A child shuts a lunch box clip with this finger lever, using no more than 35 N. It turns on two 2.4 mm wire ends that point at each other, 11 mm apart, from legs whose inner faces are 21.6 mm apart. The wire link swings from a pivot 22.2 mm away on the box's end wall.

Measured from the wire's axis with the clip shut, the steel lid's flat field is 7.7 mm below. An upright ridge, 4.5 mm high and 5.5 mm wide, its upper edges R1.5 and its corner with the field R1, starts 3.8 mm outboard, and the lid's edge ends 11.3 mm outboard. Pressing the lever down must draw the lid down about 2 mm, pass a peak pull of up to 130 N and stay shut by itself at 60 N, even when the box's end is knocked. It doesn't touch food. Dishwasher, freezer at -18 °C; 200,000 a year.

The corner between field and ridge can serve as the fulcrum. A short nose with a heel (R1) and a toe (R2) turns in it like a cam, while a tab reaches 19 mm outboard, past the lid's edge, for the finger. The tab comes to rest on the ridge's outer edge.

The heel stands 1.8 mm inboard of the bore, so the wire's pull keeps turning the tab down even if a knock lifts the toe off the ridge.

Polypropylene, injection moulded, stands hot detergent. The wire ends reach 4 mm into the 2.7 mm bore: 65 N / (4 x 2.4 mm) = 6.8 MPa at the peak. Brittleness in the freezer has to be tested.

Four pockets, 3 x 6.8 mm, core the nose and throat from below against sink marks and are wide enough for a brush. Draft is 0.7 degrees on the nose's front, 1.7 on its back and 1 in the pockets; the flat sides have none, so the slides that core the bore must form them too. Edges are R0.7, the tab's corners R5, and a 0.4 mm deep dish marks where to press.

The part in FreeCAD (millimetres):

```python
"""Lever."""

import FreeCAD as App
import Part
from FreeCAD import Vector
from math import cos, radians, sin, tan

RIDGE_WIDTH, RIDGE_HEIGHT, RIDGE_R = 5.5, 4.5, 1.5
WIRE = 2.4
BORE = WIRE + 0.3  # the wire ends turn freely in it
LEVER_WIDTH, HUB_R, EDGE_R, DRAFT = 19, 3, 0.7, 1
NOSE_LENGTH, NOSE_FRONT, NOSE_BACK, SOLE_SLOPE = 7.7, 3.8, 2.8, 8
HEEL_R, TOE_R, THROAT_R = 1, 2, 1.7
TAB_LENGTH, TAB_CORNER, NECK_LENGTH, DIP_R = 19, 5, 7, 15
NECK_SLOPE, PAD_SLOPE, UNDER_SLOPE = 22, 5, 4
DISH_RADII, DISH_AT, DISH_DEPTH = (8, 20), 3, 0.4  # the spheroid that scoops an oval for the thumb
POCKETS = ((-0.4, 4.7), (-5.9, 6.2))  # x and depth of the cores in nose and throat
POCKET_SIZE, POCKET_PITCH, POCKET_R = (3, 6.8), 8.3, 0.8  # wide enough for a brush
HEEL = Vector(NOSE_BACK - HEEL_R, 0, HEEL_R - NOSE_LENGTH)  # inboard of the bore, so that the pull alone holds the tab down
TOE = Vector(TOE_R - NOSE_FRONT, 0, HEEL.z + TOE_R - HEEL_R + (HEEL.x + NOSE_FRONT - TOE_R) * tan(radians(SOLE_SLOPE)))


def polar(length, angle):
    return Vector(length * cos(radians(angle)), 0, length * sin(radians(angle)))


def tangent_arc(before, start, end):
    """Arc from start to end that carries on the line from before to start."""
    along = (start - before).normalize()
    chord = end - start
    middle = start + (along * chord.Length + chord) * (0.5 / (1 + cos(along.getAngle(chord))))
    return Part.Arc(start, middle, end).toShape()


def pocket_outline(x, y, z, inset):
    """Rounded rectangle of a pocket, drawn in by inset."""
    r = 1.5 * POCKET_R
    dx, dy = POCKET_SIZE[0] / 2 - r, POCKET_SIZE[1] / 2 - r
    corners = ((dx, dy), (-dx, dy), (-dx, -dy), (dx, -dy))
    arcs = [
        Part.makeCircle(r - inset, Vector(x + cx, y + cy, z), Vector(0, 0, 1), 90 * i, 90 * i + 90)
        for i, (cx, cy) in enumerate(corners)
    ]
    edges = []
    for arc, following in zip(arcs, arcs[1:] + arcs[:1]):
        edges += [arc, Part.makeLine(arc.Vertexes[-1].Point, following.Vertexes[0].Point)]
    return Part.Wire(edges)


stop = Vector(RIDGE_R - RIDGE_WIDTH - NOSE_FRONT, 0, RIDGE_HEIGHT - NOSE_LENGTH)  # the ridge's outer edge, where the tab lands
under = Vector(1, 0, tan(radians(UNDER_SLOPE)))
throat = stop + under * (RIDGE_WIDTH - RIDGE_R - THROAT_R * tan(radians(DRAFT)))
tip = throat - under * TAB_LENGTH
toe = TOE + polar(TOE_R, 180 + DRAFT)
sole = TOE + polar(TOE_R, 270 - SOLE_SLOPE)
heel = HEEL + polar(HEEL_R, -90 - SOLE_SLOPE)
back = HEEL + polar(HEEL_R, -DRAFT)
hub = polar(HUB_R, 90 + NECK_SLOPE)
neck = hub + polar(NECK_LENGTH, 180 + NECK_SLOPE)
pad = neck + polar(DIP_R, 90 + NECK_SLOPE) - polar(DIP_R, 90 + PAD_SLOPE)
pad_end = pad + polar(TAB_LENGTH / 2, 180 + PAD_SLOPE)

profile = Part.Wire([
    Part.Arc(toe, TOE + polar(TOE_R, 225), sole).toShape(),
    Part.makeLine(sole, heel),
    tangent_arc(sole, heel, back),
    Part.makeLine(back, polar(HUB_R, 0)),
    Part.Arc(polar(HUB_R, 0), polar(HUB_R, 45), hub).toShape(),
    Part.makeLine(hub, neck),
    tangent_arc(hub, neck, pad),
    Part.makeLine(pad, pad_end),
    Part.makeLine(pad_end, tip),
    Part.makeLine(tip, throat),
    Part.makeLine(throat, toe),
])
lever = Part.Face(profile).translated(Vector(0, -LEVER_WIDTH, 0)).extrude(Vector(0, 2 * LEVER_WIDTH, 0))
throat_edge = min(lever.Edges, key=lambda e: e.CenterOfMass.distanceToPoint(throat))
lever = lever.makeFillet(THROAT_R, [throat_edge])

outline = Part.makeBox(
    2 * TAB_LENGTH, LEVER_WIDTH, 4 * NOSE_LENGTH,
    Vector(-TAB_LENGTH, -LEVER_WIDTH / 2, -2 * NOSE_LENGTH),
)
outline = outline.makeFillet(TAB_CORNER, [e for e in outline.Edges if e.BoundBox.ZLength > NOSE_LENGTH])
lever = lever.common(outline)

# the rims of both flanks, without the uprights where the tab corners begin
rims = [
    e for e in lever.Edges
    if abs(e.CenterOfMass.y) > LEVER_WIDTH / 2 - 0.001
    and e.CenterOfMass.x > TAB_CORNER - TAB_LENGTH + 0.001
]
lever = lever.makeFillet(EDGE_R, rims)

dish = pad + polar(DISH_AT, 180 + PAD_SLOPE) + polar(DISH_RADII[0] - DISH_DEPTH, 90 + PAD_SLOPE)
ellipse = Part.Ellipse(dish + Vector(0, DISH_RADII[1], 0), dish + Vector(DISH_RADII[0], 0, 0), dish)
half = ellipse.toShape(0, radians(180))
axis = Part.makeLine(half.Vertexes[-1].Point, half.Vertexes[0].Point)
spheroid = Part.Face(Part.Wire([half, axis])).revolve(dish, Vector(0, 1, 0), 360)
lever = lever.cut(spheroid)

for x, depth in POCKETS:
    top = depth - NOSE_LENGTH
    for y in (-POCKET_PITCH / 2, POCKET_PITCH / 2):
        pocket = Part.makeLoft(
            [
                pocket_outline(x, y, -NOSE_LENGTH, 0),
                pocket_outline(x, y, top, depth * tan(radians(DRAFT))),
            ],
            True,
            True,
        )
        pocket = pocket.makeFillet(POCKET_R, [e for e in pocket.Edges if e.BoundBox.ZMin > top - 0.01])
        lever = lever.cut(pocket)

lever = lever.cut(Part.makeCylinder(BORE / 2, 2 * LEVER_WIDTH, Vector(0, -LEVER_WIDTH, 0), Vector(0, 1, 0)))

result = lever.removeSplitter()
Part.show(result)
```
